Plastic dispensing tips sit on a glue valve's Luer cone, and pressure can push them off. This part holds a tip on and lets the user change it in seconds.
- Datum: the end face of the valve's stainless nose, with distances downward.
- The nose has an M10 x 1 thread over its last 10 mm; a wider head begins 12 mm above the end.
- A seated tip has a flange 7.8 across and 1 thick, with its underside at 3 mm. Below it the hub is 6 across.
- The tip's end is at 27 mm and works in pockets 18 deep, so nothing wide may reach below 8 mm.
- Glue at up to 6 bar. The tip must be drawn onto its taper even when its hub varies a little.
- Tightened by hand or spanner; glue may stick it fast.
- 400 a year.

Glue at 6 bar pushes on the cone's area with only about 9 N, so this nut is sized for handling, not strength. I turn it from brass, which doesn't seize on a stainless thread and cuts cleanly.

A lip 1.5 thick, with a 6.3 bore, passes the hub and catches the 7.8 flange from below. Turning the nut draws the tip up its taper. Between flange and nose 2 mm stay free, and the thread runs 1.5 mm past the nose's end, so a tip that seats higher is still pulled tight before the nut bottoms.

The nut is 14 across and 14.5 long. It reaches 10 mm up the nose, over the whole thread, and stays 2 mm short of the head. Downward it ends at 4.5 mm, clear of the pockets, with a bevelled edge.

Two flats, 13 apart and 8 long, take a spanner when glue has set in the thread.

The part in OpenSCAD (millimetres):

```openscad
// Tip nut. Its lip draws the tip's flange onto the Luer cone. z points up, and the nose's end face lies at z = -20.

$fn = 96;

LEAD_IN = 0.5;
FINE = 1;
SEAT_NOSE = [10, 20];
TIP_NUT_D = 14;
TIP_NUT_FLATS = 13;
TIP_NUT_Z = [-24.5, -10];
TIP_NUT_LIP = 1.5;
TIP_NUT_BORE = 6.3;

TIP_NUT_TAP_Z = -SEAT_NOSE[1] - 1.5;

low = TIP_NUT_Z[0];
high = TIP_NUT_Z[1];
core = SEAT_NOSE[0] - FINE;

// A solid of revolution about z, from corners [diameter, z].
module turned(profile) {
    rotate_extrude()
        polygon([for (p = profile) [p[0] / 2, p[1]]]);
}

difference() {
    turned([
        [TIP_NUT_BORE, low],
        [TIP_NUT_D - 3, low],
        [TIP_NUT_D, low + 1.5],
        [TIP_NUT_D, high - LEAD_IN],
        [TIP_NUT_D - 1, high],
        [SEAT_NOSE[0], high],
        [SEAT_NOSE[0], TIP_NUT_TAP_Z],
        [core, TIP_NUT_TAP_Z],
        [core, low + TIP_NUT_LIP],
        [TIP_NUT_BORE, low + TIP_NUT_LIP]
    ]);
    for (a = [0, 180])
        rotate([0, 0, a])
            translate([-TIP_NUT_D, TIP_NUT_FLATS / 2, low])
                cube([2 * TIP_NUT_D, TIP_NUT_D - TIP_NUT_FLATS / 2, 8]);
}
```
